- Needed: 3,000 a year, one for each quadcopter.
- It backs up the tail end of the 3 mm main deck from below, where a window leaves only a narrow strip.
- Datum: aircraft centre, y toward the tail.
- The deck ends at y = 101.5 and is 29 mm wide there. The window's rounded point reaches y = 94.3 on the centre line and its sides run forward to (±6, 88).
- Two M3 screws pass up through both pieces at (±10, 97) into standoffs.
- A 2.5 mm wide cable tie, centred on x = 3.5, comes down through the window near y = 90 and runs back under the tail to hold an antenna.
- Worst load: the loaded aircraft, 35 N, tipped back on to the tail edge.

The strip behind the window is only 7 mm deep at the centre, so this piece backs it up. It matches the deck's tail, 29 mm wide and ending at y = 101.5, and gives the two screw heads a broad seat.

With 35 N on the tail edge, 4.5 mm behind the screws, the bending is 158 N·mm. Across the holes, 22.6 mm of width at 1.5 mm thick has a modulus of 8.5 mm³, so the stress is 19 MPa. Aluminium 6061-T6 plate is ample, and at this thickness a pocket would save little.

The front edge is cut back in a shallow V to y = 95.4 at the centre. It follows the window's point and leaves the cable tie free to drop through and pass beneath. Outline and two 3.2 mm holes are routed, and the piece is anodised.

The model, in build123d:

```python
"""Rear lip."""

from build123d import *

REAR_LIP_T = 1.5
M3_HOLE = 3.2
REAR_POST = (10, 97)
REAR_LIP_EDGE = [(0, 95.8, 3), (7, 92.2, 3), (14.5, 92.2, 4.4), (14.5, 101.5, 4.4)]


def pair(x, y):
    return [(x, y), (-x, y)]


def both_sides(half):
    """A whole outline from its half at +x."""
    return [*half, *[(-x, y, r) for x, y, r in reversed(half) if x]]


def outline(corners):
    """A face inside corners (x, y, radius)."""
    with BuildSketch(mode=Mode.PRIVATE) as sketch:
        with BuildLine():
            FilletPolyline(*[c[:2] for c in corners], radius=[c[2] for c in corners], close=True)
        make_face()
    face = sketch.face()
    return face if face.normal_at().Z > 0 else -face


def holes(diameter, places):
    """Discs for round holes, as a sketch of their own."""
    with BuildSketch(mode=Mode.PRIVATE) as sketch:
        with Locations(*places):
            Circle(diameter / 2)
    return sketch.sketch


with BuildPart() as plate:
    with BuildSketch():
        add(outline(both_sides(REAR_LIP_EDGE)))
        add(holes(M3_HOLE, pair(*REAR_POST)), mode=Mode.SUBTRACT)
    extrude(amount=REAR_LIP_T)

result = plate.part
```
